- Job: closes a small servo's gear room, supports two shafts' upper ends and mounts the servo.
- Datum: middle of the servo's base, x toward the lead, z up, mm.
- Panel top at z 14.5; two 1.7 screws at x ±13.1.
- Body below, seam z 14.1: plan 21.33 x 11.53; lip 0.5 high, 20.31 x 10.51 over its ribs, left out in the corners beyond x ±7.5 and y ±3.0. Corner catches face down at z 9.80, edges x ±9.26, y ±3.85.
- Output journal 3.97 at x 4.95; the horn seats above z 22.4.
- Output lug: on a wheel 8.6 across that ends at z 20.2; points to -x at centre; 120 degrees wide, radius 2.0 to 3.4, top z 20.9, rising to 21.2 beyond radius 2.75. It must stop 95 degrees each side of centre, at 0.08 N m.
- Gear pin 0.98 at x -0.47, tip z 21.65; gear below it ends at z 20.40.
- Largest wheel: 9.0 across at x 4.95, z 14.3 to 15.1.
- A 20 N horn push pulls the body away from this cover.
- 500,000 a year.

Putting both shaft supports and the mounting tabs in one ABS moulding takes the horn's side load straight to the screws. The bearing and pin socket come off the same mould core, which fixes their distance.

The output bearing is a 4.0 mm bore, 0.03 mm over the journal. Its collar hangs to z 20.95, just above the lug, and so traps the output gear. A 50-degree peg beside it leaves the lug 95 degrees each way; at 0.08 N m it bears about 28 MPa. The pin enters a blind 0.98 mm socket.

Four corner legs, 1.1 mm thick, reach down to the catches. They bend 0.24 mm on entry, about 2.1 per cent strain over 4.35 mm, and have a radius at the root. Square-backed barbs resist the horn push. The posts above the legs are cut back round the 9.0 mm wheel.

The tabs are 1.6 mm thick with 2.0 mm holes. Slides in the mould form the barbs.

CAD program (CadQuery, mm):

```python
"""Top cover."""

import math
import cadquery as cq

LENGTH = 21.5
WIDTH = 11.7
CORNER, INNER_CORNER = 1.3, 0.45
WALL = 1.1
EDGE, INNER_EDGE = 0.35, 0.25  # radii of the shells' edges
LOW_SEAM, HIGH_SEAM = 4.1, 14.1
COVER_DRAFT, DRAFT = 1, 0.5
TAPER = (HIGH_SEAM - LOW_SEAM) * math.tan(math.radians(DRAFT))  # the middle case is so much narrower a side at its top
ROOF, TURRET_TOP = 19.2, 22.4
TURRET_X, TURRET_SPAN, TURRET_R = 3.4, 2, 6.2  # middle, distance and radius of its two round ends
TOP_SLOPE = 2.5
SLOPE_ANGLE = 45
TURRET_BLEND = 0.3  # where it meets the low roof
PLAY = 0.1  # between moulded faces that locate nothing
LIP_H = 0.5
DECK_TOP = 13.2
LEAD_IN = 0.3
TAB_SPAN, TAB_W, TAB_T, TAB_Z, TAB_R = 30.1, 9.4, 1.6, 14.5, 0.7
TAB_PITCH, TAB_HOLE = 26.2, 2
HOLLOW_X, HOLLOW_Y, HOLLOW_L, HOLLOW_W, HOLLOW_DEPTH = 12.4, 2.9, 2.7, 1.7, 0.12
PIT_L, PIT_W, PIT_DEPTH = 1.5, 0.6, 0.3
FIELD_X, FIELD_L, FIELD_W, MARK_DEPTH = -5.9, 3.3, 10.2, 0.1
EJECTOR_D, ROOF_EJECTOR, TURRET_EJECTOR = 2, (-5.7, 3.5), (7.1, 3.2)
GATE_X, GATE_D, GATE_RING = 0.6, 0.8, 1.4
LEG_W, LEG_T, LEG_ROOT_R = 1.2, WALL, 0.25
LEG_FREE, LEG_L = 4.35, 4.95  # from the seam to the barb, and to the tip
BARB = 0.3
BARB_LAND = 0.25
BARB_CREST = LEG_FREE + BARB * math.tan(math.radians(COVER_DRAFT))
TOP_LEG_X, TOP_LEG_Y = 9.2, 3.85  # outer face, middle
COARSE = 0.4
THIRD_PINION, OUTPUT_TEETH = 7, 20
CENTRE_PLAY = 0.02
CENTRES = COARSE * (THIRD_PINION + OUTPUT_TEETH) / 2
OUTPUT_X = LENGTH / 2 - 5.8
PIN_X = OUTPUT_X - CENTRES - CENTRE_PLAY
FIRST_FACE, SECOND_FACE, THIRD_FACE, OUTPUT_FACE = 0.8, 0.8, 1.8, 3
WHEEL_GAP = 0.15  # under each wheel
FIRST_Z = DECK_TOP + WHEEL_GAP
SECOND_Z = FIRST_Z + FIRST_FACE + WHEEL_GAP
THIRD_Z = SECOND_Z + SECOND_FACE + WHEEL_GAP
OUTPUT_Z = THIRD_Z + THIRD_FACE + WHEEL_GAP
RUNNING_PLAY = 0.02
PIN_BORE = 1
PIN_L = 10
PIN_Z = 11.65
PIN_D = PIN_BORE - RUNNING_PLAY  # the cover's socket has the same size
SOCKET_FLOOR = PIN_Z + PIN_L + PLAY
PIN_BOSS_D = 2.6
PIN_BOSS_Z = 20.45
SECOND_ROOM_D = 9.3
BEARING_D = 4
COLLAR_D, COLLAR_Z, STOP_R, STOP_ANGLE = 5.3, 20.95, 3.4, 50  # the peg bears 28 MPa at the stall torque of 6 V
CORNERS = [(1, 1), (1, -1), (-1, 1), (-1, -1)]


def level(z, x=0, y=0):
    return cq.Workplane("XY", origin=(x, y, z))


def polar(radius, degrees):
    return radius * math.cos(math.radians(degrees)), radius * math.sin(math.radians(degrees))


def lean(height, angle=DRAFT):
    return height * math.tan(math.radians(angle))


def rounded(length, width, radius):
    return cq.Sketch().rect(length, width).vertices().fillet(radius).reset()


def outline(inset):
    """The case's plan at the low seam, so far inside its skin."""
    return rounded(LENGTH - 2 * inset, WIDTH - 2 * inset, max(CORNER - inset, INNER_CORNER))


def block(x0, x1, y0, y1, z0, z1, angle=DRAFT):
    """A rib, pad or window that tapers from its plan at z0 toward z1."""
    return level(z0, (x0 + x1) / 2, (y0 + y1) / 2).rect(abs(x1 - x0), abs(y1 - y0)).extrude(z1 - z0, taper=angle)


def latch_leg():
    """A leg that stands on z = 0 with its outer face on y = 0 and its barb toward +y."""
    foot = 2 * LEG_ROOT_R
    return (
        cq.Workplane("YZ")
        .polyline([
            (-LEG_T, 0), (-LEG_T, -PLAY), (foot, -PLAY), (foot, 0), (0, 0), (0, LEG_FREE), (BARB, BARB_CREST),
            (BARB - lean(BARB_LAND, COVER_DRAFT), BARB_CREST + BARB_LAND), (0, LEG_L),
            (-LEG_T + LEAD_IN / 2, LEG_L), (-LEG_T + lean(LEG_FREE), LEG_FREE),
        ])
        .close()
        .extrude(LEG_W, both=True)
        .edges(cq.selectors.NearestToPointSelector((0, 0, 0)))
        .fillet(LEG_ROOT_R)
        .intersect(block(-LEG_W / 2, LEG_W / 2, -2 * LEG_T, 2 * LEG_T, -PLAY, LEG_L))
    )


def top_leg_place(sx, sy):
    return cq.Location(cq.Plane((sx * TOP_LEG_X, sy * TOP_LEG_Y, HIGH_SEAM), (0, sx, 0), (0, 0, -1)))


def turret_plan(inset):
    """The turret's plan at the high seam, so far inside its skin."""
    return (
        cq.Sketch()
        .push([(TURRET_X, 0)])
        .slot(TURRET_SPAN, 2 * (TURRET_R - inset))
        .reset()
        .rect(2 * LENGTH, WIDTH - 2 * (TAPER + inset), mode="i")
        .reset()
        .vertices()
        .fillet(TURRET_R / 2 - inset)
        .reset()
    )


def top_form(inset=0):
    """The top cover's skin without its tabs, or the room so far inside it."""
    edge = INNER_EDGE if inset else EDGE
    roof = ROOF - inset - (MARK_DEPTH if inset else 0)  # a full wall stays under the sunk field
    crease = -LENGTH / 2 + TOP_SLOPE + lean(inset, SLOPE_ANGLE / 2)
    run = LENGTH / 4
    drop = lean(run, SLOPE_ANGLE)
    slope = (
        cq.Workplane("XZ")
        .polyline([(crease + run, roof + drop), (crease - run, roof - drop), (crease - run, roof + drop)])
        .close()
        .extrude(WIDTH, both=True)
    )
    low = (
        level(HIGH_SEAM)
        .placeSketch(outline(TAPER + inset))
        .extrude(roof - HIGH_SEAM, taper=COVER_DRAFT)
        .cut(slope)
        .faces()
        .filter(lambda f: f.normalAt().z > 0.5)
        .edges()
        .fillet(edge)
    )
    height = TURRET_TOP - inset - HIGH_SEAM
    top_plan = turret_plan(inset + lean(height, COVER_DRAFT))
    turret = (
        level(HIGH_SEAM)
        .placeSketch(turret_plan(inset), top_plan.moved(cq.Location(cq.Vector(0, 0, height))))
        .loft(ruled=True)
        .faces(">Z")
        .edges()
        .fillet(edge)
    )
    return low.union(turret)


def turret_blend():
    """The cove round the turret's foot on the low roof; it runs out toward both side walls."""
    centre, foot, r = TURRET_X - TURRET_SPAN / 2, TURRET_R - lean(ROOF - HIGH_SEAM, COVER_DRAFT), TURRET_BLEND
    half = WIDTH / 2 - EDGE
    half_top = half - 1.5 * r / math.tan(math.radians(20))
    run_out = (
        cq.Workplane("YZ", origin=(centre, 0, ROOF - PLAY))
        .polyline([(-half, 0), (half, 0), (half_top, 1.5 * r), (-half_top, 1.5 * r)])
        .close()
        .extrude(-2 * TURRET_R)
    )
    return (
        cq.Workplane("XZ", origin=(centre, 0, ROOF))
        .moveTo(-foot - r, 0)
        .lineTo(-foot - r, -r)
        .lineTo(r - foot, -r)
        .lineTo(r - foot, r)
        .lineTo(-foot + lean(r, COVER_DRAFT), r)
        .radiusArc((-foot - r, 0), 1.2 * r)
        .close()
        .revolve(360, (0, 0, 0), (0, 1, 0))
        .intersect(run_out)
    )


ceiling, tab_top = TURRET_TOP - WALL, TAB_Z + TAB_T
within, grow = top_form(WALL / 3), lean(TURRET_TOP - HIGH_SEAM)

# tabs
cover = (
    level(TAB_Z)
    .placeSketch(rounded(TAB_SPAN, TAB_W, TAB_R))
    .extrude(TAB_T, taper=COVER_DRAFT)
    .faces(">Z")
    .edges()
    .fillet(EDGE)
)
cover = cover.cut(level(tab_top).rarray(TAB_PITCH, 1, 2, 1).circle(TAB_HOLE / 2).extrude(-TAB_T))
for length, width, depth in ((HOLLOW_L, HOLLOW_W, HOLLOW_DEPTH), (PIT_L, PIT_W, PIT_DEPTH)):
    cover = cover.cut(
        level(tab_top)
        .rarray(2 * HOLLOW_X, 2 * HOLLOW_Y, 2, 2)
        .placeSketch(rounded(length, width, 0.4 * width))
        .extrude(-depth, taper=20)
    )

# shell
cover = cover.union(top_form()).union(turret_blend()).cut(top_form(WALL))
cover = cover.cut(level(HIGH_SEAM).placeSketch(outline(TAPER + WALL / 2)).extrude(LIP_H + PLAY, taper=DRAFT))

# corner posts and their latch legs, clear of the second wheel
second_room = level(0, OUTPUT_X).circle(SECOND_ROOM_D / 2).extrude(ROOF)
for sx, sy in CORNERS:
    post = block(
        sx * (TOP_LEG_X - LEG_T - grow), sx * LENGTH,
        sy * (TOP_LEG_Y - LEG_W / 2 - grow), sy * WIDTH,
        TURRET_TOP, HIGH_SEAM,
    ).intersect(within)
    leg = cq.Workplane(obj=latch_leg().val().moved(top_leg_place(sx, sy)))
    cover = cover.union(post.union(leg).cut(second_room))

# output bearing with its stop peg, and the socket of the gear pin
cover = cover.union(level(ceiling, OUTPUT_X).circle(COLLAR_D / 2).extrude(COLLAR_Z - ceiling))
cover = cover.union(level(ceiling, PIN_X).circle(PIN_BOSS_D / 2).extrude(PIN_BOSS_Z - ceiling))
for x, d, mouth, top in ((OUTPUT_X, BEARING_D, COLLAR_Z, TURRET_TOP), (PIN_X, PIN_D, PIN_BOSS_Z, SOCKET_FLOOR)):
    cover = cover.cut(level(mouth, x).circle(d / 2).extrude(top - mouth))
    cover = cover.cut(
        cq.Workplane(obj=cq.Solid.makeCone(d / 2 + LEAD_IN / 2, d / 2, LEAD_IN / 2, cq.Vector(x, 0, mouth)))
    )
peg = (
    level(ceiling, OUTPUT_X)
    .moveTo(*polar(BEARING_D / 2, -STOP_ANGLE / 2))
    .lineTo(*polar(STOP_R, -STOP_ANGLE / 2))
    .threePointArc((STOP_R, 0), polar(STOP_R, STOP_ANGLE / 2))
    .lineTo(*polar(BEARING_D / 2, STOP_ANGLE / 2))
    .threePointArc((BEARING_D / 2, 0), polar(BEARING_D / 2, -STOP_ANGLE / 2))
    .close()
    .extrude(OUTPUT_Z + OUTPUT_FACE + PLAY - ceiling)
)
cover = cover.union(peg)
cover = cover.cut(
    cq.Workplane(obj=cq.Solid.makeCone(
        BEARING_D / 2, BEARING_D / 2 + LEAD_IN, LEAD_IN / 2, cq.Vector(OUTPUT_X, 0, TURRET_TOP - LEAD_IN / 2)
    ))
)

# sunk field, ejector marks and the dimple round the gate
roof_marks = (
    level(ROOF)
    .pushPoints([(ROOF_EJECTOR[0], side * ROOF_EJECTOR[1]) for side in (1, -1)])
    .circle(EJECTOR_D / 2)
    .extrude(-MARK_DEPTH)
)
field = level(ROOF, FIELD_X).placeSketch(rounded(FIELD_L, FIELD_W, EDGE)).extrude(-MARK_DEPTH)
cover = cover.cut(field.cut(roof_marks))
cover = cover.cut(level(TURRET_TOP, GATE_X).circle(GATE_RING / 2).circle(GATE_D / 2).extrude(-MARK_DEPTH))
cover = cover.cut(
    level(TURRET_TOP)
    .pushPoints([(TURRET_EJECTOR[0], side * TURRET_EJECTOR[1]) for side in (1, -1)])
    .circle(EJECTOR_D / 2)
    .extrude(-MARK_DEPTH)
)

result = cover
```
